Four gears in a robot's wrist run in oil under an oval cast cover. The cover's milled rim faces a milled aluminium cheek, and the joint between them must stay tight in any position of the arm.

Positions are from the tilt axis, in mm, as x along the arm and ± height:
- Rim outline, with corner radii: (-406, ±68, r 26), (-236, ±136, r 160), (124, ±157, r 84), (180, 0, r 290). The cover's wall is 17 wide.
- M6 screws at (-378, ±69), (-228, ±125), (-78, ±135), (72, ±143), (144, ±70).
- Dowels, 6 mm, at (-247, ±120).
- The closed joint is 0.8 mm thick.
- Gear oil inside, warm from a motor nearby; dust and spatter outside.
- The cover comes off for service. 300 a year.

A flat ring of NBR rubber suits this joint. It resists gear oil, and it makes up for small errors in two long milled faces.

- **Thickness:** 1 mm, squeezed to 0.8. A fifth of squeeze seals without pushing the rubber out from under the rim.
- **Shape:** it follows the rim's outline, about 568 x 307 mm, and is 17 mm wide like the cover's wall. Nothing hangs into the gears.
- **Holes:** twelve of 6.6 mm. The ten screws pass freely, and so do the two dowels, which therefore locate the cover and not the rubber. At least 3 mm of rubber remains between each hole and the oil.

The dowels also carry the rear of the gasket while the cover is put on. Its front reaches 409 mm past them and would sag on an upright face, so a few dabs of grease hold it to the cheek.

A steel-rule die cuts outline, window and holes in one stroke. Such a die is cheap enough for 300 a year, and a moulded seal would need a groove and a costlier tool.

CAD program (CadQuery, mm):

```python
"""Oval gasket."""

import math
import cadquery as cq

SIDES = (-1, 1)  # below, above
CLEAR = {4: 4.5, 5: 5.5, 6: 6.6, 8: 9, 10: 11, 12: 13.5, 16: 17.5, 20: 22}


def both(half):
    """A closed outline from its half on one side of the first axis."""
    return [*half, *((u, -v, *r) for u, v, *r in reversed(half) if v)]


def figure(points, inset=0):
    """A closed wire round convex corners (u, v, radius), drawn further in by inset."""
    spots = [cq.Vector(u, v) for u, v, _ in points]
    path = cq.Workplane("XY")
    for k, p in enumerate(spots):
        r = points[k][2]
        a = (spots[k - 1] - p).normalized()
        b = (spots[(k + 1) % len(spots)] - p).normalized()
        half = a.getAngle(b) / 2
        toward = (a + b).normalized()
        center = p + toward * (r / math.sin(half))
        first, mid, last = (
            center + (q - center) * (1 - inset / r)
            for q in (
                p + a * (r / math.tan(half)),
                center - toward * r,
                p + b * (r / math.tan(half)),
            )
        )
        path = path.lineTo(first.x, first.y) if k else path.moveTo(first.x, first.y)
        path = path.threePointArc((mid.x, mid.y), (last.x, last.y))
    return path.close()


OVAL = both([(-406, -68, 26), (-236, -136, 160), (124, -157, 84), (180, 0, 290)])
OVAL_SCREWS = [(x, s * z) for x, z in ((-378, 69), (-228, 125), (-78, 135), (72, 143), (144, 70)) for s in SIDES]
OVAL_DOWELS = [(-247, -120), (-247, 120)]
THICKNESS = 1

result = (
    figure(OVAL)
    .extrude(THICKNESS)
    .cut(figure(OVAL, inset=17).extrude(THICKNESS))
    .cut(
        cq.Workplane("XY")
        .pushPoints(OVAL_SCREWS + OVAL_DOWELS)
        .circle(CLEAR[6] / 2)
        .extrude(THICKNESS)
    )
)
```
